The tube that dips into the sample is yours. A rotor spins inside it, throws liquid outward and shears it against the tube's edges. Heights are from the tube's lower end.

- Rotor tip: 3.7 mm across, from 0.8 to 9.3, with two teeth up to 4.3. The shear gap should be 0.15 mm.
- Plastic bearing sleeve: 3.94 mm outside, from 9.3 to 15.5, running in your bore.
- Holder: a 5.02 mm socket, 10 mm deep, with a 4 mm bore beyond. Its mouth is at 50.

It works in sample tubes of 9 mm bore and must reach 45 mm into them. Liquid that climbs past the sleeve must get out before it reaches the holder. Expect 3 N sideways at the end. Water, tissue, ethanol and steam at 121 °C; 3,000 yearly.

Drawn 316L tube, 5 mm outside with a 0.5 mm wall, already has the form, so it is sawn to 60 mm: 10 mm in the holder and 50 mm free. In a 9 mm bore it leaves 2 mm all round for returning liquid. The 4 mm bore gives the 0.15 mm gap. It is reamed, because the sleeve runs in it, and reaming also takes off the burrs from drilling.

Two cross cuts make four slots, 0.8 mm wide and 5 mm long. They reach just past the top of the rotor's teeth, so the teeth sweep open slots along their whole length.

Two 1.5 mm holes are drilled from one side. The one at 17 mm is just above the sleeve; the one at 44 mm is the overflow, 6 mm below the holder. Above the slots, the upper hole is the weakest place under a push on the end: 3 N x 44 mm gives about 25 MPa there. The tube is passivated after it is welded in.

The part in FreeCAD (millimetres):

```python
"""Stator tube."""

import FreeCAD as App
import Part
from FreeCAD import Vector

TUBE_D = 5
TUBE_BORE = 4
TUBE_FREE = 50
TUBE_SEAT = 10
TUBE_SLOT_W, TUBE_SLOT_L = 0.8, 5
TUBE_HOLE, TUBE_HOLES = 1.5, (17, 44)  # wetting hole and overflow, both on the -X side


def make_tube(outer, bore, length):
    return Part.makeCylinder(outer / 2, length).cut(Part.makeCylinder(bore / 2, length))


tube = make_tube(TUBE_D, TUBE_BORE, TUBE_FREE + TUBE_SEAT)

slot = Part.makeBox(2 * TUBE_D, TUBE_SLOT_W, TUBE_SLOT_L, Vector(-TUBE_D, -TUBE_SLOT_W / 2, 0))
for angle in (0, 90):
    tube = tube.cut(slot.rotated(Vector(0, 0, 0), Vector(0, 0, 1), angle))

for z in TUBE_HOLES:
    tube = tube.cut(Part.makeCylinder(TUBE_HOLE / 2, TUBE_D, Vector(0, 0, z), Vector(-1, 0, 0)))

result = tube.removeSplitter()
Part.show(result)
```
